The base carries a hand-lever badge press and stands on a table indoors. Measure from the ram's vertical axis and from the table top; forward is toward the user.
- Two upright 9.5 mm posts stand 47 mm ahead of and behind the axis. Their lower ends are 6.5 mm up and tapped M6; the M6 hexagon heads that hold them are 4 mm high.
- A flat plate carrying the dies turns on the top face, 8 mm up.
- Closing a button presses down with 2.5 kN on the axis, while each post pulls up with 1.25 kN.
- The hand pushes down as far as 198.5 mm ahead of the axis. The press must not tip then, and users may want to screw it down.
- Footprint within 280 x 90 mm.
- 1,500 a year.

The posts pull up while the dies push down between them, so the base is a beam 94 mm long with 2.5 kN × 94 / 4 = 59 N·m at its middle. Mild steel flat bar, 76 x 8 mm, sees 72 MPa there and bends by about 0.06 mm. It is sawn to 258 mm, drilled and powder coated.

The front end is 201 mm ahead of the axis, just past the hand's furthest push, and the rear end 57 mm behind it.

The 8 mm is shared out at each post. A seat 1.5 mm deep and 9.55 mm wide locates the post and is masked from paint. A 16 mm well, 4.5 mm deep from below, takes the bolt head and keeps it 0.5 mm off the table. That leaves a 2 mm floor for the bolt to clamp. Both wells hide their bolt heads. The rear one sets the base's rear end: its centre is 10 mm from that end and its radius 8 mm, which leaves a 2 mm wall behind the well. With the end 4 mm further forward, the well would break out through it in a sharp-cornered gap 10.6 mm wide. Two countersunk M6 clearance holes in opposite corners take the bench screws, and the top edges have a 0.5 mm chamfer.

The model, in OpenSCAD:

```openscad
// Base.

$fn = 96;

CLEAR = 6.6;  // M6
SINK = 14;  // takes an ISO 10642 head
EDGE = 0.5;
BASE_L = 258;
BASE_W = 76;
BASE_T = 8;
POST_X = 47;
POST_SEAT_D = 9.55;  // the posts stand in these seats, which are kept free of paint
POST_SEAT = 1.5;
BASE_REAR = 57;  // leaves a 2 mm wall behind the rear well
BASE_X = BASE_L / 2 - BASE_REAR;
BENCH_INSET = 9;
BENCH_HOLES = [for (s = [-1, 1]) [BASE_X + s * (BASE_L / 2 - BENCH_INSET), -s * (BASE_W / 2 - BENCH_INSET)]];
POSTS = [[-POST_X, 0], [POST_X, 0]];
WELL_D = 16;  // for the bolt heads under the base
WELL_H = 4.5;
eps = 0.01;

module plate() {
    translate([BASE_X, 0, 0])
        hull() {
            translate([-BASE_L / 2, -BASE_W / 2, 0])
                cube([BASE_L, BASE_W, BASE_T - EDGE]);
            translate([-BASE_L / 2 + EDGE, -BASE_W / 2 + EDGE, 0])
                cube([BASE_L - 2 * EDGE, BASE_W - 2 * EDGE, BASE_T]);
        }
}

module clear_hole() {
    translate([0, 0, -eps])
        cylinder(h = BASE_T + 2 * eps, d = CLEAR);
}

module bench_hole() {
    clear_hole();
    // 90 degree countersink
    translate([0, 0, BASE_T - SINK / 2])
        cylinder(h = SINK / 2 + eps, r1 = 0, r2 = SINK / 2 + eps);
}

module post_hole() {
    clear_hole();
    translate([0, 0, -eps])
        cylinder(h = WELL_H + eps, d = WELL_D);
    translate([0, 0, BASE_T - POST_SEAT])
        cylinder(h = POST_SEAT + eps, d = POST_SEAT_D);
}

module base() {
    difference() {
        plate();
        for (p = BENCH_HOLES) translate(p) bench_hole();
        for (p = POSTS) translate(p) post_hole();
    }
}

base();
```
